- We need 3,000 a year, two for each ultra-high-vacuum tee. The part carries the sealing edge of a port whose bolt ring turns freely round it.
- Depths run from the ring's face, on the common axis.
- Ring: recess 48.3 mm across with a 0.2 mm lead-in; flat shoulder at 7.6 mm depth, bearing from 39.6 mm diameter outward, with a 0.2 mm radius in its outer corner. It pulls forward on this part with 50 kN.
- Unbolted, the ring slides back off this part, hangs 0.45 mm low on the tube, and must slide on again by hand without jamming.
- Tube: 304L, 38.1 × 1.65 mm, ending at 5.3 mm depth; leak-tight joint, no gas trapped on the vacuum side.
- Copper gasket: 48.15 × 37 × 2 mm, its underside at 1.0 mm depth when closed. Knife tip on 41.9 mm at 0.65 mm depth, outer flank 20°.
- Bakes at 450 °C.

The ring's shoulder and the tip's depth fix the height: 7.6 − 0.65 = 6.95 mm from back to tip. I turn it from 316LN bar, which welds well and keeps a strong edge through bakes. The flank runs out to the rim, so a plain tool cuts it, last, with the back seated in soft jaws.

An outside of 48.1 mm leaves 0.2 mm for turning. The back is tapered 0.5 mm in radius over 1.6 mm, which catches the low-hanging ring and clears its corner radius. It also leaves a 4.2 mm land with a diagonal of 48.28 mm, just under the recess. Untapered, the diagonal would be 48.45 mm and could wedge.

The back bears out to 47.1 mm, so 50 kN presses on 511 mm² at 98 MPa.

The tube enters a 38.3 mm socket, 2.3 mm deep. A conical lip, 1.8 mm long, is fused to its end from inside, and the gap behind stays open to air. The inner floor, at 1.2 mm, clears the gasket.

The model, in CadQuery:

```python
"""Knife-edge insert. Its origin lies in the face of the ring that it sits in."""

from math import radians, tan
import cadquery as cq

TUBE_D = 38.1
TUBE_WALL = 1.65
RECESS_D = 48.3
KNIFE_D = 41.9
KNIFE_DEPTH = 0.65
KNIFE_ANGLE = 20
FLOOR_DEPTH = 1.2
LIP_D = 36.2
SOCKET_D = 38.3  # takes 1.5 inch tube
TUBE_SETBACK = 5.3
WELD_LIP = 1.8  # the cone in the bore that is fused to the tube's end
SHOULDER_DEPTH = 7.6
INSERT_PLAY = 0.2  # the ring still turns after the insert is welded
INSERT_LEAD = 1.6  # leaves a land whose diagonal is under RECESS_D, so it can't wedge across a cocked ring
INSERT_TAPER = 0.5  # picks up a ring that hangs on the tube
EDGE_BREAK = 0.3
CORNER_R = 0.2
TUBE_BORE = TUBE_D - 2 * TUBE_WALL
INSERT_D = RECESS_D - INSERT_PLAY
RIM_DEPTH = KNIFE_DEPTH + (INSERT_D - KNIFE_D) / 2 * tan(radians(KNIFE_ANGLE))
THROAT_PROFILE = [(TUBE_BORE / 2, -TUBE_SETBACK), (LIP_D / 2, WELD_LIP - TUBE_SETBACK), (LIP_D / 2, -FLOOR_DEPTH),
                  (KNIFE_D / 2, -FLOOR_DEPTH)]
SEAL_PROFILE = [(KNIFE_D / 2, -KNIFE_DEPTH), (INSERT_D / 2, -RIM_DEPTH)]
OUTER_PROFILE = [(INSERT_D / 2, INSERT_LEAD - SHOULDER_DEPTH), (INSERT_D / 2 - INSERT_TAPER, -SHOULDER_DEPTH)]

result = (
    cq.Workplane("XZ")
    .moveTo(SOCKET_D / 2 + EDGE_BREAK, -SHOULDER_DEPTH)
    .lineTo(SOCKET_D / 2, EDGE_BREAK - SHOULDER_DEPTH)
    .lineTo(SOCKET_D / 2, -TUBE_SETBACK - CORNER_R)
    .tangentArcPoint((SOCKET_D / 2 - CORNER_R, -TUBE_SETBACK), relative=False)
    .polyline(THROAT_PROFILE + SEAL_PROFILE + OUTER_PROFILE, includeCurrent=True)
    .close()
    .revolve(360, (0, 0, 0), (0, 1, 0))
)
```
